Halfway along a garden lounger, one leg on each side holds up the joint between the two frame halves. Heights are from the ground. A 3 mm splice plate is welded to the leg's outer face, between 285 and 335 mm. One M6 x 40 bolt at 306 mm passes from the inside through the leg and plate into the rail; its head bears on a steel sleeve 12 mm across and 19 mm long. A flat cross tube, 40 mm wide and 20 high with its top at 335 mm, joins the leg to its partner, its ends mitred at 45°. Below, a ribbed insert with a 4 mm flange takes a levelling foot with a 5 mm pad, which needs 2 mm of room to screw in. The leg bears 880 N down, and 220 N sideways when the lounger is shuffled. It is used outdoors; 10,000 are needed yearly.

Downward load is trivial for any tube; the sideways push sets the section. At the bolt, 220 N x 306 mm is 67 Nm. I take 40 x 20 x 1.5 mm tube in 304 stainless, the same section as the cross tube, so that a 45° mitre closes both ends in one weld. Across its thin side, with the bolt hole taken out, the stress is about 80 MPa.

The leg starts 11 mm above the ground: 5 for the pad, 2 for adjustment and 4 for the insert's flange. Its outer side runs up to 335 mm.

The bolt must clamp the plate without flattening the tube. So the inner wall has a 12.5 mm hole that lets the sleeve through, and the outer wall only a 6.6 mm hole. The sleeve stands on the outer wall and sticks out 0.5 mm, so the head never touches the inner wall. Saw, drill and weld are all it takes.

The part in OpenSCAD (millimetres):

```openscad
// Middle leg. z = 0 is 325 mm above the ground, at the cross tube's mid-height; +y points outward, to the splice plate.

$fn = 96;

FRAME_H = 335;
RAIL_H = 50;
TUBE_R = 2.5;
WALL = 1.5;
RAIL_Z = FRAME_H - RAIL_H / 2;
BOLT_HOLE = 6.6;
SLEEVE_D = 12;
SLEEVE_PLAY = 0.5;
MID_W = 20;
MID_D = 40;
MID_LEG_Z = 11;
SPLICE_DROP = 4;
MID_Z = FRAME_H - MID_W / 2;
eps = 0.01;

module rounded_rect(w, h, r) {
    offset(r = r)
        offset(delta = -r)
            square([w, h], center = true);
}

module tube(w, h, start, end) {
    translate([0, 0, start])
        linear_extrude(end - start)
            difference() {
                rounded_rect(w, h, TUBE_R);
                rounded_rect(w - 2 * WALL, h - 2 * WALL, TUBE_R - WALL);
            }
}

module mitre() {
    rotate([90, 0, 90])
        linear_extrude(2 * MID_D, center = true)
            polygon([[-MID_D, -MID_D], [MID_D, MID_D], [-MID_D, MID_D]]);
}

// bolt hole through the outer wall, sleeve hole through the inner one
module splice_hole() {
    translate([0, -MID_W / 2, RAIL_Z - SPLICE_DROP - MID_Z])
        rotate([-90, 0, 0])
            translate([0, 0, -eps]) {
                cylinder(d = BOLT_HOLE, h = MID_W + 2 * eps);
                cylinder(d = SLEEVE_D + SLEEVE_PLAY, h = MID_W / 2 + eps);
            }
}

module leg() {
    difference() {
        tube(MID_D, MID_W, MID_LEG_Z - MID_Z, MID_W);
        mitre();
        splice_hole();
    }
}

leg();
```
